This hub of a crawler's wheel drive carries the sprocket. Three planets on a fixed carrier drive it from inside. Lengths run outward from the frame's mounting face.

- Two taper bearings, 110 outside, outer rings 16 wide, backs towards each other at 45 and 49.
- Face seal, 144 outside, ending at 29. The fixed flange beside it ends at 18.
- Planets: 26 teeth, module 2, 20 degrees, profile shift 0.15, on a 38 radius, from 80.2 to 120.2. The sun has 11 teeth, and the ratio is 5.82.
- Sprocket: 20 thick, centred at 63, bore 160, eight M10 screws on a 180 circle. It must come off outward with the gear closed.
- Cover: 135 across, its edge from 127 to 136.5, held by a circlip DIN 472 138 × 4.
- Room: 118 radius, inside the track's horns.
- Loads: 1,200 N m, and 18.9 kN at the sprocket. Oil inside, mud outside.
- 600 a year.

A ratio of 5.82 with an 11-tooth sun needs 64 ring teeth. I cut them straight into the hub, which saves a separate ring and its joint. The teeth decide the material: 42CrMo4, which can be induction-hardened. It is sand-cast round a core, turned from both ends, and ground on its seats after hardening.

The teeth are 49 mm long, so the 40 mm planets stay fully in mesh. A 12 mm wide groove behind them gives the cutting tool and its chips room. Outside the tooth roots 9.2 mm of wall remains.

A 4 mm rib between the bearing seats backs both outer rings. The sprocket sits on a 160 mm pilot against a flange of 200 × 16. Beyond the pilot the drum drops to 152 mm, so the sprocket slides off without disturbing the cover.

The cover's mouth opens to 138 mm, and its O-ring therefore passes the circlip's groove without touching it.

CAD program (CadQuery, mm):

```python
"""Hub."""

import math
import cadquery as cq

LEAD = 0.5  # lead-in chamfer of small seats and shaft ends
BIG_LEAD = 1  # lead-in chamfer of large ones
RING_LEAD, RING_RAMP = 1, 2.75  # 20 degree lead-in that an O-ring passes: a side, and its length
HEAVY_PRESS = 0.05  # interference of the hub bearings' turning rings
CLIP_GROOVE_W = {2.5: 2.65, 4: 4.15}  # DIN 472, by the ring's thickness
TRACK_X = 255  # from the middle of the machine to the middle of a track
MOUNT_X = 192  # the motor plate's seat; the drive's lengths count outward from here
SPINDLE_FLANGE_T = 18
FACE_SEAL_D = 144
FACE_SEAL_L = 21
FACE_SEAL_AT = 8
SEAL_LEAD, SEAL_RAMP = 1.5, 2.6  # 30 degree lead-in of both its seats: a side, and its length
HUB_TAPER = dict(bore=80, outside=110, t=20, cone_w=20, cup_w=16, rollers=34, lean=12, angle=13)  # 32916, a taper roller bearing
CONE_AT, HUB_RIB_D, HUB_RIB_T = 25, 103, 4  # both cups are pressed against a rib in the hub
HUB_RIB_AT = CONE_AT + HUB_TAPER["t"]
CARRIER_AT = HUB_RIB_AT + HUB_RIB_T + HUB_TAPER["t"]  # the carrier bears on the outer cone
HUB_START, HUB_END = SPINDLE_FLANGE_T + 1, 143
HUB_PILOT, HUB_CIRCLE, HUB_SCREWS = 160, 180, 8  # sprocket face: pilot 160, 8 x M10 on 180
SPROCKET_T = 20
SPROCKET_PLAY = 0.15
SPROCKET_AT = TRACK_X - MOUNT_X - SPROCKET_T / 2
HUB_FLANGE_D, HUB_FLANGE_T = 200, 16
DRUM_D, DRUM_AT = 152, 82
COVER_D, COVER_AT, COVER_T = 135, 127, 9.5
COVER_MOUTH_D = 138  # wider than the cover's O-ring, which so passes the circlip's groove untouched
COVER_CLIP = dict(groove=142, t=4, lug=11.2, width=10.6, hole=4, gap=16)  # DIN 472 138 x 4
RING = dict(count=64, module=2, angle=20, shift=0.15)
BACKLASH = 0.1
POCKET_AT = CARRIER_AT + 10


def turned(points):
    """A turned piece, from half its section as (radius, height), revolved about Z."""
    return cq.Workplane("XZ").polyline(points).close().revolve(360, (0, 0, 0), (0, 1, 0))


def radius_of(teeth, modules=0):
    """The radius that lies so many modules outside the shifted pitch line: 1 at a gear's tips, -1.25 at its roots."""
    return teeth["module"] * (teeth["count"] / 2 + teeth["shift"] + modules)


def base_radius(teeth):
    return teeth["module"] * teeth["count"] / 2 * math.cos(math.radians(teeth["angle"]))


def flank_angle(teeth, thinning, r):
    """Degrees from the middle of an involute tooth to its flank at radius r."""
    alpha, roll = math.radians(teeth["angle"]), math.acos(min(1, base_radius(teeth) / r))
    half = (math.pi / 2 + 2 * teeth["shift"] * math.tan(alpha) - thinning / teeth["module"]) / teeth["count"]
    return math.degrees(half + math.tan(alpha) - alpha - math.tan(roll) + roll)


def polar(r, degrees):
    return r * math.cos(math.radians(degrees)), r * math.sin(math.radians(degrees))


def gear_outline(teeth, thinning, root, tip):
    """An involute outline with a tooth on +X; root and tip in modules. With negative thinning it is the hole of an inner gear."""
    root_r, tip_r = radius_of(teeth, root), radius_of(teeth, tip)
    start_r = max(root_r, base_radius(teeth))
    middle_r = (start_r + tip_r) / 2
    foot, middle, land = [flank_angle(teeth, thinning, r) for r in (start_r, middle_r, tip_r)]
    step = 360 / teeth["count"]
    outline = cq.Workplane("XY").moveTo(*polar(root_r, -foot))
    for k in range(teeth["count"]):
        at = k * step
        if start_r > root_r:
            outline = outline.lineTo(*polar(start_r, at - foot))
        outline = (
            outline.threePointArc(polar(middle_r, at - middle), polar(tip_r, at - land))
            .threePointArc(polar(tip_r, at), polar(tip_r, at + land))
            .threePointArc(polar(middle_r, at + middle), polar(start_r, at + foot))
        )
        if start_r > root_r:
            outline = outline.lineTo(*polar(root_r, at + foot))
        outline = outline.threePointArc(polar(root_r, at + step / 2), polar(root_r, at + step - foot))
    return outline.close()


ROOT = -1.25
RING_TIP = -0.9


def ring_teeth(length):
    teeth = gear_outline(RING, -BACKLASH, RING_TIP, -ROOT).extrude(length)
    return teeth.rotate((0, 0, 0), (0, 0, 1), 180 / RING["count"])


def groove(r, floor_r, start, width):
    """The four corners of a square groove, in rising height."""
    return [(r, start), (floor_r, start), (floor_r, start + width), (r, start + width)]


HUB_FLANGE_AT = SPROCKET_AT - HUB_FLANGE_T
HUB_SEAL_END = FACE_SEAL_AT + FACE_SEAL_L
HUB_RIB_END = HUB_RIB_AT + HUB_RIB_T
HUB_BORE_END = HUB_RIB_END + HUB_TAPER["cup_w"] + 1
RING_AT = POCKET_AT - 1
RING_TIP_R = radius_of(RING, RING_TIP)
HUB_R, CUP_SEAT_R = (HUB_PILOT - SPROCKET_PLAY) / 2, (HUB_TAPER["outside"] - HEAVY_PRESS) / 2
HUB_INBOARD = [(HUB_R - BIG_LEAD, HUB_START), (HUB_R, HUB_START + BIG_LEAD), (HUB_R, HUB_FLANGE_AT),
               (HUB_FLANGE_D / 2 - BIG_LEAD, HUB_FLANGE_AT), (HUB_FLANGE_D / 2, HUB_FLANGE_AT + BIG_LEAD)]
HUB_OUTBOARD = [(DRUM_D / 2 - 2, HUB_END), (DRUM_D / 2, HUB_END - 2), (DRUM_D / 2, DRUM_AT + 4), (HUB_R, DRUM_AT), (HUB_R, SPROCKET_AT),
                (HUB_FLANGE_D / 2 - BIG_LEAD, SPROCKET_AT), (HUB_FLANGE_D / 2, SPROCKET_AT - BIG_LEAD)]
HUB_SEAL_BORE = [(FACE_SEAL_D / 2 + SEAL_LEAD, HUB_START), (FACE_SEAL_D / 2, HUB_START + SEAL_RAMP), (FACE_SEAL_D / 2, HUB_SEAL_END),
                 (CUP_SEAT_R + LEAD, HUB_SEAL_END), (CUP_SEAT_R, HUB_SEAL_END + LEAD), (CUP_SEAT_R, HUB_RIB_AT), (HUB_RIB_D / 2, HUB_RIB_AT)]
HUB_COVER_BORE = [(COVER_MOUTH_D / 2 + LEAD, HUB_END), (COVER_MOUTH_D / 2, HUB_END - LEAD), (COVER_MOUTH_D / 2, COVER_AT + COVER_T),
                  (COVER_D / 2 + RING_LEAD, COVER_AT + COVER_T), (COVER_D / 2, COVER_AT + COVER_T - RING_RAMP), (COVER_D / 2, COVER_AT)]
HUB_RING_BORE = [(RING_TIP_R, COVER_AT), (RING_TIP_R, HUB_BORE_END)]
HUB_CUP_BORE = [(CUP_SEAT_R + LEAD, HUB_BORE_END), (CUP_SEAT_R, HUB_BORE_END - LEAD), (CUP_SEAT_R, HUB_RIB_END), (HUB_RIB_D / 2, HUB_RIB_END)]
RING_RELIEF = (RING_TIP_R, COVER_D / 2, HUB_BORE_END, RING_AT - HUB_BORE_END)  # room for the tool and its chips
COVER_CLIP_GROOVE = (COVER_MOUTH_D / 2, COVER_CLIP["groove"] / 2, COVER_AT + COVER_T, CLIP_GROOVE_W[COVER_CLIP["t"]])

hub = turned(HUB_INBOARD + HUB_OUTBOARD[::-1] + HUB_COVER_BORE + HUB_RING_BORE + HUB_CUP_BORE + HUB_SEAL_BORE[::-1])
for sizes in (RING_RELIEF, COVER_CLIP_GROOVE):
    hub = hub.cut(turned(groove(*sizes)))
hub = hub.cut(ring_teeth(COVER_AT - RING_AT).translate((0, 0, RING_AT)))  # the ring gear
screw_holes = (
    cq.Workplane("XY")
    .polarArray(HUB_CIRCLE / 2, 0, 360, HUB_SCREWS)
    .circle(10 / 2)  # M10
    .extrude(HUB_END)
)
hub = hub.cut(screw_holes)

result = hub
```
